- Job: inside a foam-filled plastic buoy, carry the crane's pull from a steel ring round the lifting eye to a tie tube below it.
- Datum: centre of the eye, with the tie on the y axis.
- Ring: 316 stainless tube, 76.2 mm outside and 28 mm long, centred on the datum, its axis square to the tie.
- Tie: 316 stainless tube, 42.4 mm outside, 4 mm wall. Its end lies 80 mm from the datum, and may come up to 10 mm nearer, since each moulded hull differs.
- Load: 16 kN along the tie, during lifts.
- Room: 78 mm round the eye on the side away from the tie, and 61 mm along the eye's axis. Open towards the tie.
- Dry, but sealed in for life.
- 50 a year.

Both neighbours are 316 tube and nobody can reach this joint again, so I weld it, in the same steel. A flat plate on the tie's centreline carries the pull without bending, and laser cutting gives the hole and the slot in one pass.

The plate is 12 mm thick and 104 mm wide, with a rounded head. The 77.2 mm hole leaves 13.4 mm on each side, the weakest section: 16,000 / (2 × 13.4 × 12) = 50 MPa.

The tie enters an open slot, 43.2 mm wide and 80 mm deep. The slot's root is 70 mm from the eye, so the tube can slide the full 10 mm to suit its hull before it is welded. At the nominal position about 70 mm of tube lies between the flanks. With a weld on each side of both flanks, a 3 mm throat sees about 19 MPa.

The hole has 1 mm of play and the slot 0.8 mm. Stock tube may run 0.75% oversize, which makes the ring 76.8 mm and the tie 42.7 mm: with only 0.2 mm of play, they would be 0.4 mm and 0.1 mm too big to enter. Tube of nominal size leaves a gap of 0.5 mm round the ring and 0.4 mm on each side of the tie, which the welds fill.

The model, in CadQuery:

```python
"""Eye plate."""

import cadquery as cq

BOSS_D = 76.2
PLATE_T, PLATE_R, PLATE_TAIL = 12, 52, 150
HOLE_PLAY, SLOT_PLAY = 1, 0.8  # stock tube may run 0.75% oversize
ROD_D = 42.4
ROD_SLOT = 80

plate = (
    cq.Workplane("XY")
    .moveTo(-PLATE_R, 0)
    .threePointArc((0, -PLATE_R), (PLATE_R, 0))
    .lineTo(PLATE_R, PLATE_TAIL)
    .lineTo(-PLATE_R, PLATE_TAIL)
    .close()
    .moveTo(0, 0)
    .circle((BOSS_D + HOLE_PLAY) / 2)
    .extrude(PLATE_T / 2, both=True)
)

rod_slot = (
    cq.Workplane("XY")
    .box(ROD_D + SLOT_PLAY, 2 * ROD_SLOT, PLATE_T)
    .translate((0, PLATE_TAIL, 0))
)

result = plate.cut(rod_slot)
```
